A low cabinet, 1,410 mm wide, stands on a frame whose front member is wanted here. From the middle of the cabinet's width, three cross rails, 20 mm thick and 40 mm high, butt against its rear face at x = -637, -229.5 and 637 mm; each brings two 6 mm dowels, 10 mm above and below mid-height, that project 10 mm. Their front ends lie 40 mm behind the cabinet's front edge, and at least 15 mm of that is toe room. A 15 mm MDF floor board rests on top and must be held down. Underneath are 16 mm glides at x = ±229.5 and ±620 mm. The member sees up to 1,000 N, spread along it, and mops and shoes; 2,000 a year.

It is in view and gets kicked and wetted, so I use solid oak, where MDF would swell at the lower edge. The rail is 40 mm high to match the cross rails and 1,294 mm long, flush with the outer ones. At 20 mm thick it leaves 20 mm for toes.

Between the glides the longest span is 459 mm. The bending moment is 0.77 x 459² / 8 = 20,300 N mm, and at a screw hole, where 15.5 mm of thickness is left, the stress is about 5 MPa, which is low for oak.

Six blind holes, 6 mm across and 11 mm deep, take the dowels with a little room for glue. Four countersunk 4.5 mm holes run up through the height at ±150 and ±450 mm, clear of dowels and glides. Screws of 4 x 50 mm enter the floor board by 10 mm. The rail is sawn from planed strip and drilled in a jig.

The part in CadQuery (millimetres):

```python
"""Front plinth."""

import cadquery as cq

WIDTH = 1410
BOARD = 15
INNER_W = WIDTH - 2 * BOARD
DOWEL_D = 6
DOWEL_IN = 10                                     # how far a dowel goes into a face
DOWEL_FACE = DOWEL_IN + 1
HEAD_D = 8
CLEAR_D = 4.5
GAP = 3
DOOR_W = (INNER_W - 4 * GAP) / 3
DIVIDER_X = -(DOOR_W + GAP) / 2
PLINTH_L = 1294
PLINTH_H = 40
PLINTH_T = 20
CROSS_X = (-(PLINTH_L - PLINTH_T) / 2, DIVIDER_X, (PLINTH_L - PLINTH_T) / 2)
PLINTH_DOWEL_Z = (-10, 10)
PLINTH_SCREW_X = (-450, -150, 150, 450)
DOWN = (0, 0, -1)

inner_face = cq.Workplane("XZ", origin=(0, PLINTH_T / 2, 0))
underside = cq.Workplane(cq.Plane(origin=(0, 0, -PLINTH_H / 2), xDir=(1, 0, 0), normal=DOWN))

rail = (
    cq.Workplane("XY")
    .box(PLINTH_L, PLINTH_T, PLINTH_H)
    .copyWorkplane(inner_face)
    .pushPoints([(x, z) for x in CROSS_X for z in PLINTH_DOWEL_Z])
    .circle(DOWEL_D / 2)
    .cutBlind(DOWEL_FACE)
    .copyWorkplane(underside)
    .pushPoints([(x, 0) for x in PLINTH_SCREW_X])
    .cskHole(CLEAR_D, HEAD_D, 90)
)

result = rail
```
